- Body of a servo joint: carries motor, drive board and gear unit. 3,000 a year, dry rooms.
- Heights from the output face; sockets face −y.
- Gear unit: 50 mm spigot, z 6 to 13; three radial M2.5 countersunk screws at z 10 (90°, 210°, 330°). A 2 mm dowel at 0°, z 11.2, reaches radius 25.5.
- Rotor: sweeps 46 mm diameter, z 18.7 to 32.2. Behind the rear bearing its magnet holder, 9.2 mm over the corners, turns up to z 36.2.
- Stator: 24 mm bore with a flat 11.5 mm toward +y, z 22.3 to 32.1; coils end at z 33.6.
- Two flanged bearings, 11 mm outside, outer faces at z 23.9 and 32.4.
- Board: 40.8 mm, with a tongue 13.6 mm wide out to y −25; underside z 38, four M2 on 35 mm at 45°. Its 12 × 3.7 mm socket hangs below, mouth at y −25.
- Five leads rise near x −13; a 3.5 mm flat cable at y 24.6.
- Cover at z 39: four M2 on 49 mm at 45°. Bracket: six M3 on 48 mm from 0°.
- Passes 4.5 N m, 1,100 N sideways at the output face and about 16 W of heat.

Spigot, stator and rotor bearings must share one axis, so one piece carries all three seats. They can all be bored or turned from the open front. 6061-T6 carries the heat to the bracket; it is turned from bar, milled and anodised black. The spigot's 50 mm bore (H6) and the bearing seat (M7) are masked, as the coat would make them too tight.

- The chamber is 48.4 mm, which leaves 1.2 mm round the rotor and a 2.3 mm wall. At the spigot the wall is 1.5 mm.
- A 23.96 mm collar with a flat locates the stator. Inside it, a 10.99 mm seat stops both bearing flanges, 6.9 mm apart.
- The floor steps up to z 34 over the coils, 0.4 mm clear of them.
- The board bay is milled round four posts. A window lets the leads through, and a groove takes the flat cable, with 1.5 mm of wall behind it.
- The M3 threads are 4.4 mm deep, so their drill points stop above the rotor chamber.
- A keyway 3.2 mm wide clears the dowel and shows which way round the gear unit goes.

The part in CadQuery (millimetres):

```python
"""Main housing. Shell, floor, stator collar and rotor bearing seat in one."""

import math
import cadquery as cq

BODY_D = 53
LENGTH = 42
SEAM_Z = 6                      # front housing to main housing
COVER_Z = 39                    # main housing to cover
FLAT_Y = 25                     # flat on the socket side
LEDGE_Z = 33.4                  # foot of the flat and floor of the socket's notch
SEAM_CHAMFER = 0.15
LEAD_IN = 0.3
SLIP = 0.04                     # play of pilots and bonded seats, taken off the shaft
MOUNT_HOLES = 6
MOUNT_PCD = 48
MOUNT_THREAD_DEPTH = 4.4        # M3 in the housing, under the cover's holes
COVER_SCREWS, COVER_SCREW_PCD, COVER_SCREW_ANGLE = 4, 49, 45
COVER_THREAD_DEPTH = 4.7
SIDE_SCREW_ANGLES = (90, 210, 330)
SIDE_SCREW_Z = 10
SIDE_HEAD_H = 1.5
SIDE_CLEAR_D = 2.7
SIDE_SINK_D = 4.7
SIDE_BORE_DEPTH = SIDE_HEAD_H - (SIDE_SINK_D - 2.5) / 2                 # takes the head's rim
SOCKET_NOTCH_W, SOCKET_NOTCH_Y, SOCKET_NOTCH_R = 12.8, 19.7, 1.2
TONGUE_NOTCH_W = 14.4
TONGUE_NOTCH_Z = 37.6
NOTCH_END_Y, NOTCH_R = 18, 1.6          # inner end of the notches
PITCH = {1.6: 0.35, 2: 0.4, 2.5: 0.45, 3: 0.5}          # ISO metric coarse
TAP_DRILL = {1.6: 1.25, 2: 1.6, 2.5: 2.05, 3: 2.5}
DRILL_POINT = 140
BEARING_W = 7
BEARING_Z = 1.3
BEARING_TOP_Z = BEARING_Z + BEARING_W                               # inner end of the gear unit's output bearing
PLANET_W = 6
SHIM_T = 0.2
END_PLAY = 0.05
CAGE_H = PLANET_W + 2 * (SHIM_T + END_PLAY)             # the gear unit's planets, with a shim and end play on each side
CARRIER_RING_T = 2.2
CARRIER_RING_TOP_Z = BEARING_TOP_Z + CAGE_H + CARRIER_RING_T
SHELL_KEYWAY_W, SHELL_KEYWAY_R, SHELL_KEYWAY_Z = 3.2, 25.9, 12.6
SPIGOT_D = 50
THIN_W = 4
THIN_LIP_T = 0.6
PRELOAD_H = 0.5
THIN_Z = CARRIER_RING_TOP_Z + PRELOAD_H
BOSS_TOP_Z = THIN_Z + THIN_W + THIN_LIP_T
STATOR_BORE = 24
STATOR_FLAT_Y = 11.5
STATOR_Z = 22.3
SHEETS, SHEET_T = 28, 0.35
STACK_L = SHEETS * SHEET_T
STATOR_TOP_Z = STATOR_Z + STACK_L
DISC_T, RUNNING_GAP = 1, 0.4
DOME_Z = BOSS_TOP_Z + RUNNING_GAP
HUB_TOP_Z = DOME_Z + DISC_T
SMALL_W = 4
SMALL_FLANGE_T = 0.8
SMALL_SEAT_D = 10.99                    # M7
FRONT_BEARING_Z = HUB_TOP_Z + RUNNING_GAP               # also the end of the stator's collar
BEARING_GAP = 0.5                       # left empty, so that the preload goes through the balls
REAR_BEARING_Z = FRONT_BEARING_Z + SMALL_W + BEARING_GAP
WAVE_Z = REAR_BEARING_Z + SMALL_W
CHAMBER_D, SHOULDER_Z, CEILING_Z = 48.4, 17.8, 32.6
STATOR_SHOULDER_D, COIL_ROOM_D, COIL_ROOM_Z = 25, 38.2, 34
HUB_ROOM_D, HOLDER_ROOM_D = 19, 19
SEAT_FRONT_Z, SEAT_REAR_Z = FRONT_BEARING_Z + SMALL_FLANGE_T, WAVE_Z - SMALL_FLANGE_T
BAY_D, BAY_FLOOR_Z = 43, 35.2
POST_PCD, POST_W, POST_R = 35, 5.2, 2.5
LEAD_WINDOW_X, LEAD_WINDOW_W, LEAD_WINDOW_L = -14.6, 6, 16
CABLE_WAY_Y, CABLE_WAY_W, CABLE_WAY_D = 22.4, 9, 5
BOARD_T = 1
BOARD_Z = COVER_Z - BOARD_T


def polar(radius, degrees):
    return radius * math.cos(math.radians(degrees)), radius * math.sin(math.radians(degrees))


def circle_of(diameter, count, start=0):
    return [polar(diameter / 2, start + 360 * k / count) for k in range(count)]


MOUNT_POINTS = circle_of(MOUNT_PCD, MOUNT_HOLES)
COVER_SCREW_POINTS = circle_of(COVER_SCREW_PCD, COVER_SCREWS, COVER_SCREW_ANGLE)
POST_POINTS = circle_of(POST_PCD, COVER_SCREWS, COVER_SCREW_ANGLE)


def section(*corners):
    """Half the section of a round piece, from corners (diameter, z) or (diameter, z, chamfer)."""
    points = [cq.Vector(c[0] / 2, c[1]) for c in corners]
    outline = []
    for k, corner in enumerate(corners):
        if len(corner) == 2:
            outline.append(points[k])
        else:
            outline += [points[k] + (points[n % len(points)] - points[k]).normalized() * corner[2] for n in (k - 1, k + 1)]
    return cq.Workplane("XZ").polyline(outline).close()


def point_length(d, angle=DRILL_POINT):
    return d / 2 / math.tan(math.radians(angle / 2))


def drill_depth(size, thread_depth):
    """The full diameter of a tap drill goes 1.6 pitches past the thread."""
    return thread_depth + 1.6 * PITCH[size]


def tapped_hole(size, depth):
    """What a tapped blind hole takes away, downward from z = 0."""
    drill_d, drilled = TAP_DRILL[size], drill_depth(size, depth)
    return section(
        (0, 0), (size, 0), (size, -depth), (drill_d, -depth),
        (drill_d, -drilled), (0, -drilled - point_length(drill_d))).revolve()


def side_screw_hole():
    """Countersunk hole along z, with the sink's rim at z = 0 and the bore for the head above it."""
    return section(
        (0, SPIGOT_D - BODY_D), (SIDE_CLEAR_D, SPIGOT_D - BODY_D), (SIDE_CLEAR_D, (SIDE_CLEAR_D - SIDE_SINK_D) / 2),
        (SIDE_SINK_D, 0), (SIDE_SINK_D, SIDE_HEAD_H), (0, SIDE_HEAD_H)).revolve()


def notch(width, end_y, radius, z):
    """A notch that comes in from the socket side and ends end_y from the axis."""
    return (
        cq.Workplane(origin=(0, -end_y - BODY_D / 4, z))
        .box(width, BODY_D / 2, LENGTH, centered=(True, True, False))
        .edges("|Z").fillet(radius)
    )


def board_bay():
    """The room under the drive board, round its four posts."""
    height = BOARD_Z - BAY_FLOOR_Z
    posts = (
        cq.Workplane(origin=(0, 0, BAY_FLOOR_Z))
        .polarArray(POST_PCD / 2 + POST_W, COVER_SCREW_ANGLE, 360, COVER_SCREWS)
        .slot2D(3 * POST_W, POST_W)
        .extrude(height)
    )
    return (
        cq.Workplane(origin=(0, 0, BAY_FLOOR_Z))
        .circle(BAY_D / 2)
        .extrude(height)
        .cut(posts)
        .edges("|Z")
        .filter(lambda e: abs(e.Center().y) > 1 and abs(math.hypot(e.Center().x, e.Center().y) - BAY_D / 2) < 1e-4)
        .fillet(POST_R)
    )


housing = section(
    (SPIGOT_D, SEAM_Z, LEAD_IN), (BODY_D, SEAM_Z, SEAM_CHAMFER), (BODY_D, COVER_Z, SEAM_CHAMFER),
    (BAY_D, COVER_Z, LEAD_IN), (BAY_D, BOARD_Z), (HOLDER_ROOM_D, BOARD_Z), (HOLDER_ROOM_D, SEAT_REAR_Z),
    (SMALL_SEAT_D, SEAT_REAR_Z, LEAD_IN), (SMALL_SEAT_D, SEAT_FRONT_Z, LEAD_IN), (HUB_ROOM_D, SEAT_FRONT_Z),
    (HUB_ROOM_D, FRONT_BEARING_Z), (STATOR_BORE - SLIP, FRONT_BEARING_Z, LEAD_IN), (STATOR_BORE - SLIP, STATOR_TOP_Z),
    (STATOR_SHOULDER_D, STATOR_TOP_Z), (STATOR_SHOULDER_D, COIL_ROOM_Z), (COIL_ROOM_D, COIL_ROOM_Z),
    (COIL_ROOM_D, CEILING_Z), (CHAMBER_D, CEILING_Z), (CHAMBER_D, SHOULDER_Z), (SPIGOT_D, SHOULDER_Z)).revolve()

# keyway that clocks the reducer, and flat that clocks the stator
shell_keyway = (
    cq.Workplane(origin=(SHELL_KEYWAY_R - SHELL_KEYWAY_W, 0, SEAM_Z))
    .slot2D(2 * SHELL_KEYWAY_W, SHELL_KEYWAY_W)
    .extrude(SHELL_KEYWAY_Z - SEAM_Z)
)
stator_flat = (
    cq.Workplane(origin=(0, STATOR_FLAT_Y - SLIP / 2, STATOR_Z))
    .box(STATOR_BORE / 2, 1, STACK_L, centered=(True, False, False))
)
housing = housing.cut(shell_keyway).cut(stator_flat)

# board bay, the window for the stator's leads and the groove for the flat cable
lead_window = (
    cq.Workplane(origin=(LEAD_WINDOW_X, 0, STATOR_TOP_Z))
    .box(LEAD_WINDOW_W, LEAD_WINDOW_L, BAY_FLOOR_Z - STATOR_TOP_Z, centered=(True, True, False))
    .edges("|Z").fillet(POST_R)
)
cable_way = (
    cq.Workplane(origin=(0, CABLE_WAY_Y, SHOULDER_Z))
    .slot2D(CABLE_WAY_W, CABLE_WAY_D)
    .extrude(COVER_Z - SHOULDER_Z)
)
housing = housing.cut(board_bay()).cut(lead_window).cut(cable_way)

# socket side: the flat and the stepped notch
socket_flat = (
    cq.Workplane(origin=(0, -FLAT_Y - BODY_D / 2, LEDGE_Z))
    .box(BODY_D, BODY_D, LENGTH, centered=(True, True, False))
)
housing = (
    housing.cut(socket_flat)
    .cut(notch(SOCKET_NOTCH_W, SOCKET_NOTCH_Y, SOCKET_NOTCH_R, LEDGE_Z))
    .cut(notch(TONGUE_NOTCH_W, NOTCH_END_Y, NOTCH_R, TONGUE_NOTCH_Z))
)

# threads for mounting, cover and board
for x, y in MOUNT_POINTS:
    housing = housing.cut(tapped_hole(3, MOUNT_THREAD_DEPTH).translate((x, y, COVER_Z)))
for x, y in COVER_SCREW_POINTS:
    housing = housing.cut(tapped_hole(2, COVER_THREAD_DEPTH).translate((x, y, COVER_Z)))
housing = housing.cut(
    cq.Workplane(origin=(0, 0, CEILING_Z)).pushPoints(POST_POINTS).circle(2 / 2).extrude(BOARD_Z - CEILING_Z)
)

# three side screws round the body
side_hole = (
    side_screw_hole()
    .rotate((0, 0, 0), (0, 1, 0), 90)
    .translate((BODY_D / 2 - SIDE_BORE_DEPTH, 0, SIDE_SCREW_Z))
)
for angle in SIDE_SCREW_ANGLES:
    housing = housing.cut(side_hole.rotate((0, 0, 0), (0, 0, 1), angle))

result = housing
```
